The front end of a valve shaft needs a plain radial bearing.
- The shaft is 15.96 mm across, of stainless steel, and turns 60° back and forth about fifty times a day. It is inserted from the rear.
- The housing bore is 21.2 mm. The bearing goes in from the front, against a shoulder whose hole is 17 mm across.
- A soft sleeve closes the space in front, 3 mm ahead of the shoulder, and must not be squeezed.
- Side load is light, but reaches about 220 N when the shaft stalls against its stop; the shaft's thrust goes elsewhere.
- No dependable lubrication, 4 to 60 °C, and perhaps a trace of solvent.
- Quantity: 500 a year.

Running dry against stainless steel rules out a steel bearing, which could gall. PEEK runs dry, resists solvent and keeps its size better than a softer plastic. The stall's 220 N puts only about 5 MPa on it. It is turned from rod in one chucking, so bore and outside share an axis.

The bore is 16 mm, for 0.04 mm of play on the shaft. The outside is 21.15 mm, 0.05 mm under the housing, so the ring slips in by hand. Together these let the shaft sit at most 0.045 mm off centre.

Nothing needs to fasten it. At 2.8 mm thick it is shut in between shoulder and sleeve with 0.2 mm of end play, so it never presses on the sleeve.

Both rear edges have 0.3 mm chamfers. The outer one leads the ring into the housing and the inner one guides the shaft, which arrives from that side.

The part in build123d (millimetres):

```python
"""Bearing ring."""

from build123d import *

EDGE = 0.3  # broken edges
GLAND_D = 21.2
HEAD_D = 16
GUIDE_T = 2.8
GUIDE_PLAY = 0.05
DOWN = (Align.CENTER, Align.CENTER, Align.MAX)

with BuildPart() as ring:
    Cylinder((GLAND_D - GUIDE_PLAY) / 2, GUIDE_T, align=DOWN)
    Hole(HEAD_D / 2)
    chamfer(ring.edges().filter_by(GeomType.CIRCLE).group_by(Axis.Z)[0], EDGE)

result = ring.part
```
